Behind a servo motor's winding, this shield carries the rear shaft bearing (267 N) and a 12 N m brake, and keeps brake dust off the coils. From its joint with the housing, whose bore is 105.5 mm, coil ends and their sleeve fill the ring between 65 and 98.3 mm diameter back to 18 mm, the 47 x 14 mm bearing starts at 8 mm with a 2.2 mm wave washer behind it, the 80 mm brake seats at 28 mm on three M4 screws (71 mm circle; 30, 150, 270°), its two leads run forward through the shield 43 mm above the axis, a 32 mm brake hub must pass through, and a cup of 98 mm bore closes at 30 mm on four M4 screws (114 mm circle, 30° from horizontal). Four M4 tie screws pass on a 114 mm circle, 52.5° from horizontal; a terminal box rests 56 mm above the axis, with M4 screws at 16 mm, 14.5 mm either side, and leads rising at 12.5 mm; IP64, 3,000 a year.

One A380 die casting combines plate, barrel, bearing hub and dividing wall, which would otherwise be several joints to seal and centre.

A 4 mm wall in front of the brake's seat parts it from the coils. From that wall a 55 mm hub points forward to 7 mm, inside the ring of coil ends, so the bearing takes less length. It leaves 4 mm of metal round the bearing. The 38 mm hole in the wall clears the 32 mm brake hub by 3 mm all round.

Spigots at both ends have a nominal 0.01 mm of play and an O-ring each. The brake drops into an 80 mm recess 2 mm deep. A saddle on top is milled flat at 56 mm, tapped for the box and opened with a 19 mm hole for the leads. The 12 mm plate takes the tie-screw heads, and its corners are cored to avoid thick metal.

The model, in FreeCAD:

```python
"""Rear shield: z = 0 bears on the housing, z points to the rear and y up.

Names that end in _Y are distances behind the motor's mounting face, which lies 153 mm ahead of that joint."""

import math
import FreeCAD as App
import Part
from FreeCAD import Vector

STOCK = 0.4  # on cast faces that are machined
DRAFT = 1.5
LONG_DRAFT = 1
CAST_R = 1
LEAD_IN = 0.5
CLOSE_PLAY = 0.01  # off the three spigots of the shields, which centre the rotor and the resolver
SPIGOT_L = 6
SPIGOT_WALL = 3
GROOVE_W, GROOVE_DEPTH, GROOVE_AT = 2, 1.15, 2  # squeezes the cord by 23 %
PITCH = {2.5: 0.45, 3: 0.5, 4: 0.7, 6: 1}
CLEARANCE = {2.5: 2.9, 3: 3.4, 4: 4.5}
TAP_DRILL = {2.5: 2.05, 3: 2.5, 4: 3.3, 6: 5}
SCREW = 4  # M4 holds the shields, the keeper, the brake and its housing, the cover, the box and its lid
FRAME = 112
FLANGE_T = 13
REAR_HUB_D = 55
RELIEF_CIRCLE, RELIEF_W, RELIEF_DEPTH = 110.6, 4, 9  # pockets in the joint faces, which core out the thick corners
REAR_RELIEFS = ((25, 46.5), (58.5, 67))
HOUSING_L = 140
JOINT_Y = FLANGE_T + HOUSING_L
PAD_Z = 19.5
REAR_BORE = 105.5
TIE_CIRCLE = 114
TIE_ANGLE = 52.5
REAR_BEARING, REAR_BEARING_Y = (20, 47, 14), 161
WAVE_H = 2.2
WAVE_Y = REAR_BEARING_Y + REAR_BEARING[2]
BRAKE_Y = 181
BRAKE_D = 80
BRAKE_CIRCLE = 71
BRAKE_ANGLES = (30, 150, 270)
PLATE_T, PLATE_R = 12, 14
PLATE_POCKET_CIRCLE, PLATE_POCKET_W, PLATE_POCKETS, PLATE_WALL = 128, 8, ((39, 45.5),), 3.5
BARREL_D, WEB_BORE, WALL_T, BRAKE_RECESS = 105.5, 38, 4, 2
BRAKE_BOSS_D, BRAKE_THREAD = 8.5, 8.5
BRAKE_LEAD_AT = (0, 43)  # the hole for the brake's leads, which a dab of silicone shuts round them
SADDLE_W = 39
LEAD_WAY_D, LEAD_WAY_Y = 19, 165.5
BRAKE_HOUSING_Y = BRAKE_Y + BRAKE_RECESS
COVER_BORE = 98
LUG_CIRCLE = 114
LUG_D = 9
LUG_THREAD = 11
BRAKE_LUG_ANGLE = 30
BOX_Y = 153
FOOT = (88, 56)
SADDLE_SCREW = (14.5, 169)

AXIS = Vector(0, 0, 1)


def polar(diameter, angles):
    return [(diameter / 2 * math.cos(math.radians(a)), diameter / 2 * math.sin(math.radians(a))) for a in angles]


def mirrored(angle):
    return (angle, 180 - angle, 180 + angle, -angle)


def lean(height, angle=DRAFT):
    return height * math.tan(math.radians(angle))


TIES = polar(TIE_CIRCLE, mirrored(TIE_ANGLE))
BRAKE_SCREWS = polar(BRAKE_CIRCLE, BRAKE_ANGLES)
BRAKE_LUGS = mirrored(BRAKE_LUG_ANGLE)
BRAKE_HOUSING_SCREWS = polar(LUG_CIRCLE, BRAKE_LUGS)
SADDLE_SCREWS = [(i * SADDLE_SCREW[0], SADDLE_SCREW[1] - BOX_Y) for i in (-1, 1)]
LEAD_WAY = (0, LEAD_WAY_Y - BOX_Y)


def outline(points):
    """A polygon; a third number rounds that corner."""
    corners = [Vector(p[0], p[1], 0) for p in points]
    stops = []
    for i, point in enumerate(points):
        corner = corners[i]
        if len(point) == 2:
            stops.append([corner])
            continue
        radius = point[2]
        back = (corners[i - 1] - corner).normalize()
        ahead = (corners[(i + 1) % len(corners)] - corner).normalize()
        half = back.getAngle(ahead) / 2
        inward = (back + ahead).normalize()
        setback = radius / math.tan(half)
        stops.append([corner + back * setback, corner + inward * (radius / math.sin(half) - radius), corner + ahead * setback])
    edges = []
    for before, stop in zip(stops[-1:] + stops[:-1], stops):
        edges.append(Part.LineSegment(before[-1], stop[0]).toShape())
        if len(stop) == 3:
            edges.append(Part.Arc(*stop).toShape())
    return Part.Wire(edges)


def half_section(*points):
    """Radius and z, revolved about z."""
    face = Part.Face(outline(points))
    face.rotate(Vector(0, 0, 0), Vector(1, 0, 0), 90)
    return face.revolve(Vector(0, 0, 0), AXIS, 360)


def block(width, low, high, radius, height, angle):
    """A rounded rectangle from y = low to high, drawn up from the raw joint face with draft."""
    sections = []
    for z, inset in ((0, 0), (height, lean(height, angle))):
        x, y1, y2, r = width / 2 - inset, low + inset, high - inset, radius - inset
        section = outline([(-x, y1, r), (x, y1, r), (x, y2, r), (-x, y2, r)])
        section.translate(Vector(0, 0, z - STOCK))
        sections.append(section)
    return Part.makeLoft(sections, True, True)


def boss(d, floor, top, angle, radius):
    """Cast with draft, and blended into the floor that it stands on."""
    root = d / 2 + lean(top - floor, angle)
    return half_section((0, floor - 0.5), (root + radius, floor - 0.5), (root + radius, floor), (root, floor, radius), (d / 2, top), (0, top))


def blind_thread(d, length):
    """A tapped hole from z = 0 down, drilled two pitches further with a 140 degree point."""
    drill, depth = TAP_DRILL[d] / 2, length + 2 * PITCH[d]
    return half_section((0, 1), (d / 2, 1), (d / 2, -length), (drill, -length), (drill, -depth), (0, -depth - lean(drill, 20)))


def spigot_cut(bore, face, way, reach):
    """What the lathe takes off round a spigot with its O-ring groove; it stands on z = face and points along way."""
    r, end = (bore - CLOSE_PLAY) / 2, SPIGOT_L
    floor, inside = bore / 2 - GROOVE_DEPTH, bore / 2 - SPIGOT_WALL - 1
    points = [(reach, 0), (r, 0), (r, GROOVE_AT), (floor, GROOVE_AT), (floor, GROOVE_AT + GROOVE_W), (r, GROOVE_AT + GROOVE_W), (r, end - LEAD_IN), (r - LEAD_IN, end), (inside, end), (inside, end + 1), (reach, end + 1)]
    return half_section(*[(x, face + way * z) for x, z in points])


def under_box(origin_y):
    """The seat of the terminal box, on a piece whose z = 0 lies at origin_y."""
    return App.Placement(Vector(0, FRAME / 2, BOX_Y - origin_y), App.Rotation(Vector(0, 1, 1), 180))


def slot_arc(radius, start, end, width, z):
    """A slot bent round the z axis, with round ends."""
    def at(r, angle, along=0):
        a = math.radians(angle)
        return Vector(r * math.cos(a) - along * math.sin(a), r * math.sin(a) + along * math.cos(a), z)

    middle, w = (start + end) / 2, width / 2
    return Part.Wire([
        Part.Arc(at(radius + w, start), at(radius + w, middle), at(radius + w, end)).toShape(),
        Part.Arc(at(radius + w, end), at(radius, end, w), at(radius - w, end)).toShape(),
        Part.Arc(at(radius - w, end), at(radius - w, middle), at(radius - w, start)).toShape(),
        Part.Arc(at(radius - w, start), at(radius, start, -w), at(radius + w, start)).toShape(),
    ])


def reliefs(arcs, z, depth, circle=RELIEF_CIRCLE, width=RELIEF_W):
    """Curved pockets in all four corners."""
    pockets = []
    narrow = width - 2 * lean(abs(depth), 4)
    for start, end in arcs:
        half = (end - start) / 2
        for middle in mirrored((start + end) / 2):
            mouth = slot_arc(circle / 2, middle - half, middle + half, width, z)
            bottom = slot_arc(circle / 2, middle - half, middle + half, narrow, z + depth)
            pockets.append(Part.makeLoft([mouth, bottom], True, True))
    return pockets


def lugs(z, height, angles):
    x1, x2 = LUG_CIRCLE / 2 - LUG_D, LUG_CIRCLE / 2
    sections = []
    for level, inset in ((z, 0), (z + height, lean(height, LONG_DRAFT))):
        r = (LUG_D + 1) / 2 - inset
        a, b, c, d = Vector(x1, -r, level), Vector(x2, -r, level), Vector(x2, r, level), Vector(x1, r, level)
        sections.append(Part.Wire([
            Part.LineSegment(a, b).toShape(),
            Part.Arc(b, Vector(x2 + r, 0, level), c).toShape(),
            Part.LineSegment(c, d).toShape(),
            Part.Arc(d, Vector(x1 - r, 0, level), a).toShape(),
        ]))
    lug = Part.makeLoft(sections, True, True)
    return [lug.rotated(Vector(0, 0, 0), AXIS, angle) for angle in angles]


def hanging_boss(d, floor, end, angle, radius):
    """A boss that points toward -z."""
    return boss(d, -floor, -end, angle, radius).mirror(Vector(0, 0, 0), AXIS)


REAR_HUB_END = REAR_BEARING_Y - JOINT_Y - 1


def rear_shield_casting():
    face, brake, hub_end = BRAKE_HOUSING_Y - JOINT_Y, BRAKE_Y - JOINT_Y, REAR_HUB_END - STOCK
    spigot, room, tip, wall = REAR_BORE / 2 + STOCK, REAR_BORE / 2 - SPIGOT_WALL, -SPIGOT_L - STOCK, brake - WALL_T
    seat, inner, top = COVER_BORE / 2 + STOCK, COVER_BORE / 2 - SPIGOT_WALL, face + SPIGOT_L + STOCK
    # square plate, its corners cored from behind
    shield = block(FRAME, -FRAME / 2, FRAME / 2, PLATE_R, PLATE_T + STOCK, DRAFT)
    shield = shield.cut(reliefs(PLATE_POCKETS, PLATE_T, PLATE_WALL - PLATE_T, PLATE_POCKET_CIRCLE, PLATE_POCKET_W))
    # barrel round the coil ends, with a spigot at each end
    barrel = BARREL_D / 2 - lean(face - PLATE_T, LONG_DRAFT)
    shield = shield.fuse(half_section((0, tip), (spigot - lean(SPIGOT_L), tip), (spigot, -STOCK), (BARREL_D / 2, 0), (BARREL_D / 2, PLATE_T), (barrel, face + STOCK), (seat, face + STOCK), (seat - lean(SPIGOT_L), top), (0, top))).removeSplitter()
    # saddle under the terminal box, and ribs for the screws of the brake housing
    saddle = BOX_Y + FOOT[1] / 2 - JOINT_Y + STOCK
    shield = shield.fuse(block(SADDLE_W + 1, PAD_Z, FRAME / 2 + 1, CAST_R, saddle, LONG_DRAFT)).removeSplitter()
    shield = shield.fuse(lugs(PLATE_T - 1, face + STOCK - PLATE_T + 1, BRAKE_LUGS)).removeSplitter()
    # cored from the front: the plate's corners, and the holes for the tie screws
    shield = shield.cut(reliefs(REAR_RELIEFS, -STOCK, RELIEF_DEPTH))
    shield = shield.cut([Part.makeCone(CLEARANCE[SCREW] / 2 + lean(PLATE_T + STOCK, 2), CLEARANCE[SCREW] / 2, PLATE_T + STOCK, Vector(x, y, -STOCK)) for x, y in TIES])
    # the wall that parts the winding from the brake, with the bearing's hub and the bosses for the brake's screws
    shield = shield.cut(half_section((0, tip), (room, tip), (room - lean(wall - tip, LONG_DRAFT), wall, 1.5), (0, wall)))
    recess = BRAKE_D / 2 - STOCK
    shield = shield.cut(half_section((0, brake + STOCK), (recess - 0.2, brake + STOCK), (recess, face), (inner - lean(SPIGOT_L, 4), face, CAST_R), (inner, top), (0, top)))
    bosses = [hanging_boss(REAR_HUB_D, wall, hub_end, DRAFT, CAST_R)]
    for x, y in BRAKE_SCREWS:
        bosses.append(hanging_boss(BRAKE_BOSS_D, wall, brake - BRAKE_THREAD, 3, CAST_R).translated(Vector(x, y, 0)))
    shield = shield.fuse(bosses).removeSplitter()
    bearing, web, floor = REAR_BEARING[1] / 2 - STOCK, WEB_BORE / 2 - STOCK, WAVE_Y + WAVE_H - JOINT_Y - STOCK
    return shield.cut(half_section((0, hub_end), (bearing, hub_end), (bearing - lean(floor - hub_end), floor), (web, floor), (web - 0.2, brake + STOCK), (0, brake + STOCK)))


face, brake, floor, reach = BRAKE_HOUSING_Y - JOINT_Y, BRAKE_Y - JOINT_Y, WAVE_Y + WAVE_H - JOINT_Y, FRAME * 0.7
bearing, web, recess, hub = REAR_BEARING[1] / 2, WEB_BORE / 2, BRAKE_D / 2, REAR_HUB_D / 2 + 1
saddle = under_box(JOINT_Y)
shield = rear_shield_casting()
shield = shield.cut(spigot_cut(REAR_BORE, 0, -1, reach))
shield = shield.cut(spigot_cut(COVER_BORE, face, 1, reach))
shield = shield.cut(half_section((0, 0), (hub, 0), (hub, REAR_HUB_END), (bearing + LEAD_IN, REAR_HUB_END), (bearing, REAR_HUB_END + LEAD_IN), (bearing, floor), (web, floor), (web, brake), (recess, brake), (recess, face - LEAD_IN), (recess + LEAD_IN, face), (0, face)))
shield = shield.cut([Part.makeCylinder(SCREW / 2, BRAKE_THREAD, Vector(x, y, brake - BRAKE_THREAD)) for x, y in BRAKE_SCREWS])
shield = shield.cut(Part.makeCylinder(CLEARANCE[SCREW] / 2, WALL_T + 2 * BRAKE_RECESS + 1, Vector(*BRAKE_LEAD_AT, brake - WALL_T - 1)))
shield = shield.cut([blind_thread(SCREW, LUG_THREAD).translated(Vector(x, y, face)) for x, y in BRAKE_HOUSING_SCREWS])
# the saddle is faced, opened for the leads and tapped for the box
cutters = [Part.makeBox(FRAME, FRAME, 2, Vector(-FRAME / 2, -FRAME / 2, 0))]
for x, y in SADDLE_SCREWS:
    cutters.append(Part.makeCylinder(SCREW / 2, FRAME / 6, Vector(x, y, -FRAME / 6)))
cutters.append(Part.makeCylinder(LEAD_WAY_D / 2, FRAME / 6, Vector(*LEAD_WAY, -FRAME / 6)))
for cutter in cutters:
    shield = shield.cut(cutter.transformed(saddle.toMatrix()))

result = shield.removeSplitter()
Part.show(result)
```
